Under a ceiling robot, each wheel bogie turns on a vertical shaft by up to 15 degrees either way, and this part holds the shaft's bearings in the robot's main plate. The plate is 9.5 mm thick, with a 46.4 mm hole and four M5 threads on a 59 mm circle, and the part is fitted from below. The bearings are two sealed angular-contact ones, 20 x 37 x 9, preloaded by a locknut on the shaft. The upper one's top face lies 10.5 mm above the plate's underside; below the plate there are 55 mm of room. The worst load comes when the robot hits its end absorbers: 119 N m of tilting moment with 670 N of sideways push. The air is damp, and 200 are made a year.

The tilting moment sets the length. With the bearings at the two ends of a 50 mm sleeve, their middles are 41 mm apart, and each takes 119 / 0.041 = 2.9 kN, the upper one 0.3 kN more from the push. Closer together, the force would rise in proportion.

The sleeve is turned from 6061-T6 and anodised. It is 46 mm outside, which leaves 4.5 mm of wall round the bearings and centres it in the plate's hole. Between the seats the bore narrows to 33 mm: the two shoulders carry the outer rings while the locknut draws the inner rings together. The seats are bored 0.012 mm under the rings for a press fit.

A flange of 72 x 6 mm bears on the plate's underside. Four M5 screws pass it; tilting about the flange's edge, the most loaded one sees about 1 kN. The sleeve ends 1 mm above the plate, level with the upper bearing's top face.

The model, in build123d:

```python
"""Swivel housing. Heights count from the robot's belly: the plate's underside lies at z = 90.47, its top at z = 100."""

import math
from functools import cache
from build123d import *

SLAB = 9.53
CLEAR = {3: 3.4, 4: 4.5, 5: 5.5, 6: 6.6, 8: 9, 10: 11}
SEAT_GRIP = 0.012
LEAD_IN = 0.5
COUPLING_Z = 100
SWIVEL_BEARING = (20, 37, 9)
SWIVEL_TOP = 101
SWIVEL_SPAN = 50
SEAT_D, SEAT_FLANGE, SEAT_PCD = 46, (72, 6), 59
CUT = Mode.SUBTRACT
UP = (Align.CENTER, Align.CENTER, Align.MIN)


def top(z):
    return Plane.XY.offset(z)


def ring(pcd, count, start=0):
    return [(pcd / 2 * math.cos(a), pcd / 2 * math.sin(a)) for k in range(count) for a in [math.radians(start + 360 * k / count)]]


def rod(plane, points, d, length, mode=Mode.ADD):
    """Round bosses that stand on a plane."""
    with Locations(plane), Locations(*points):
        Cylinder(d / 2, length, align=UP, mode=mode)


def holes(plane, points, d, depth):
    rod(plane.offset(-depth), points, d, depth, CUT)


def outline(plane, corners, radius=0):
    """A closed sketch; a corner may bring its own radius as a third number."""
    with BuildSketch(plane) as sketch:
        Polygon(*(c[:2] for c in corners), align=None)
        for x, y, *own in corners:
            if r := own[0] if own else radius:
                fillet(sketch.vertices().sort_by_distance((x, y, 0))[0], r)
    return sketch.sketch


def broken(steps, edge=LEAD_IN):
    """Breaks the square outside corners of an outline of (diameter, z); a third number is that corner's own chamfer."""
    points, corners = [Vector(s[0] / 2, s[1]) for s in steps], []
    hand = sum(a.cross(b).Z for a, b in zip(points, points[1:] + points[:1]))
    for k, here in enumerate(points):
        back, on = (points[k - 1] - here).normalized(), (points[(k + 1) % len(points)] - here).normalized()
        size = steps[k][2] if len(steps[k]) > 2 else edge * (here.X > 0 and abs(back.dot(on)) < 0.01 and on.cross(back).Z * hand > 0)
        corners += [here + back * size, here + on * size] if size else [here]
    return [(round(2 * c.X, 3), round(c.Y, 3)) for c in corners]


def turned(*steps, edge=LEAD_IN):
    revolve(outline(Plane.XZ, [(d / 2, z) for d, z in broken(steps, edge)]), Axis.Z)


SWIVEL_FOOT = SWIVEL_TOP - SWIVEL_SPAN


@cache
def make_swivel_housing():
    outside, width, face = SWIVEL_BEARING[1] - SEAT_GRIP, SWIVEL_BEARING[2], COUPLING_Z - SLAB
    with BuildPart() as housing:
        turned((outside, SWIVEL_FOOT), (SEAT_D, SWIVEL_FOOT), (SEAT_D, face - SEAT_FLANGE[1]), (SEAT_FLANGE[0], face - SEAT_FLANGE[1]), (SEAT_FLANGE[0], face), (SEAT_D, face), (SEAT_D, SWIVEL_TOP),
               (outside, SWIVEL_TOP), (outside, SWIVEL_TOP - width), (outside - 4, SWIVEL_TOP - width, 0), (outside - 4, SWIVEL_FOOT + width, 0), (outside, SWIVEL_FOOT + width))
        holes(top(face), ring(SEAT_PCD, 4, 45), CLEAR[5], SEAT_FLANGE[1])
    return housing.part


result = make_swivel_housing()
```
